Please design the vacuum chuck that grips a 200 mm wafer by the back while an edge reader looks at its rim. It may touch only the middle 65 mm of the wafer, which can arrive 10 mm off centre, and it must not shed particles onto it.

The chuck sits on a hub with a flat face 35 mm across; heights are from that face. A central pilot, 9.98 mm in diameter and 1.5 mm high, has a 3 mm vacuum hole. Three M3 threads, 6 mm deep, lie on a 20 mm circle. The wafer's back must be at 4 mm.

We expect about 66 kPa below atmosphere at the chuck. The drive can put 0.12 N m on the wafer, which must not slip; count on a friction of 0.15. Sixty a year, for a cleanroom.

With the wafer 10 mm off centre, the chuck may reach a radius of 32.5 - 10 = 22.5 mm. It is 42 mm across, with a 38 mm cup inside a 2 mm rim. The grip is 0.066 x π/4 x 38² = 75 N. The inner land is level with the rim, and as the wafer bends, that land takes about 45% of the grip at only 4.75 mm radius. The rim has the rest at 20 mm. Friction then holds 75 x 0.15 x (0.55 x 0.020 + 0.45 x 0.00475) = 0.15 N m, more than the drive's 0.12.

A 34 mm cup in a 38 mm disc would grip with 60 N. If the rim carried it all, at 18 mm radius, friction would hold 60 x 0.15 x 0.018 = 0.16 N m. But with the land's share it holds only 60 x 0.15 x (0.55 x 0.018 + 0.45 x 0.00475) = 0.11 N m, and the wafer could slip. Hence the larger disc, whose 21 mm radius is still within 22.5 mm.

An inner land, 8 to 11 mm across, supports the wafer's middle against the vacuum. A 2 mm channel through it lets air out of the cup, which is 0.5 mm deep.

Three countersunk screws lie flush in the cup's floor, clear of the wafer. Their holes could leak, so an O-ring groove runs round them underneath. The recess for the pilot is 1.8 mm deep, so the chuck seats on the hub's face.

The disc is turned from 6061-T6 and hard anodised against wear. The lands are then lapped flat within the coat. On sharp edges a hard coat chips and would shed particles onto the wafer. So the lands' edges are rounded to 0.3 mm before the disc is anodised, and the inner land's corners at the channel to 0.5 mm.

CAD program (build123d, mm):

```python
"""Chuck. A shallow cup: the rim and an inner land carry the wafer.
Z points down: the hub's face is at z = -88.5, and the wafer's back at z = -92.5."""

from math import cos, radians, sin
from build123d import *

UP = (0, 0, -1)
DOWN = (0, 0, 1)
PLUS_X = (1, 0, 0)
PLUS_Y = (0, 1, 0)


def polar(r, angle):
    return (r * cos(radians(angle)), r * sin(radians(angle)))


def circle_of(r, count, start):
    return [polar(r, start + 360 * k / count) for k in range(count)]


CLEAR = {2.5: 2.9, 3: 3.4, 4: 4.5, 5: 5.5}
FLAT_HEAD = 2.24
PASSAGE_D = 3
HUB_D = 35
HUB_TOP = -88.5
HUB_PILOT_D = 10
HUB_PILOT = 1.5
FACE_GROOVE = 0.75  # for O-rings of 1 cord
CHUCK_RING = (28, 31)
CHUCK_D = 42
CHUCK_TOP = -92.5
CUP_D = 38
CUP_DEEP = 0.5
CUP_LAND = (8, 11)
CUP_CHANNEL = 2
LAND_EDGE = 0.3  # the lands are rounded, so that their hard coat doesn't chip
LAND_CORNER = 0.5  # where the channel cuts the inner land
CHUCK_RECESS = HUB_PILOT + 0.3
CHUCK_SCREWS = circle_of(10, 3, 40)
CUT = Mode.SUBTRACT


def outline(points):
    """A face through corners (u, v) or (u, v, radius)."""
    area = sum(p[0] * q[1] - q[0] * p[1] for p, q in zip(points, [*points[1:], points[0]]))
    with BuildSketch() as sketch:
        Polygon(*[p[:2] for p in points][::1 if area > 0 else -1], align=None)
        for p in points:
            if len(p) > 2:
                fillet(sketch.vertices().sort_by_distance((*p[:2], 0))[0], p[2])
    return sketch.face()


def rectangle(u0, u1, v0, v1, r=0):
    return [(u, v, r) if r else (u, v) for u, v in ((u0, v0), (u1, v0), (u1, v1), (u0, v1))]


def prism(points, start, end, axis="Z", mode=Mode.ADD, draft=0):
    """Extrudes an outline along an axis; its corners are (x, y), (x, z) or (y, z). Draft narrows it toward the end."""
    way = Vector({"X": PLUS_X, "Y": PLUS_Y, "Z": DOWN}[axis])
    face = points if isinstance(points, Face) else outline(points)
    face = Pos(way * start) * ({"X": Plane.YZ, "Y": Plane.XZ, "Z": Plane.XY}[axis] * face)
    way *= 1 if end > start else -1
    extrude(face if face.normal_at().dot(way) > 0 else -face, abs(end - start), dir=way, taper=draft, mode=mode)


def turned(profile, at=(0, 0, 0), along=DOWN, mode=Mode.ADD):
    """Revolves corners (radius, z) about an axis."""
    revolve(Plane(at, z_dir=along).location * (Plane.XZ * outline(profile)), Axis(at, along), mode=mode)


def disc(d, z0, z1, bore=0, at=(0, 0), mode=Mode.ADD):
    turned(rectangle(bore / 2, d / 2, z0, z1), (*at, 0), mode=mode)


def bore(at, along, d, depth):
    turned(rectangle(0, d / 2, 0, depth), at, along, CUT)


def countersink(at, along, d, depth, head_d=None):
    """For an ISO 10642 screw, unless the head is given."""
    head, hole = (head_d or FLAT_HEAD * d) / 2, CLEAR[d] / 2
    turned([(0, 0), (head, 0), (hole, head - hole), (hole, depth), (0, depth)], at, along, CUT)


r, floor = CHUCK_D / 2, CHUCK_TOP + CUP_DEEP
with BuildPart() as part:
    turned([(PASSAGE_D / 2, floor), (CUP_D / 2, floor), (CUP_D / 2, CHUCK_TOP), (r, CHUCK_TOP), (r, CHUCK_TOP + 1.5), (HUB_D / 2, HUB_TOP), (PASSAGE_D / 2, HUB_TOP)])
    disc(CUP_LAND[1], CHUCK_TOP, floor, CUP_LAND[0])
    prism(rectangle(-CUP_LAND[0], CUP_LAND[0], -CUP_CHANNEL / 2, CUP_CHANNEL / 2), CHUCK_TOP, floor, mode=CUT)
    # The inner land's eight upright corners, then every edge that faces the wafer
    fillet(part.edges().filter_by(Axis.Z).filter_by_position(Axis.Z, CHUCK_TOP, floor).sort_by_distance((0, 0, floor))[:8], LAND_CORNER)
    fillet(part.edges().group_by(Axis.Z)[0], LAND_EDGE)
    bore((0, 0, HUB_TOP), UP, HUB_PILOT_D, CHUCK_RECESS)
    disc(CHUCK_RING[1], HUB_TOP - FACE_GROOVE, HUB_TOP, CHUCK_RING[0], mode=CUT)
    for p in CHUCK_SCREWS:
        countersink((*p, floor), DOWN, 3, HUB_TOP - floor)

result = part.part
```
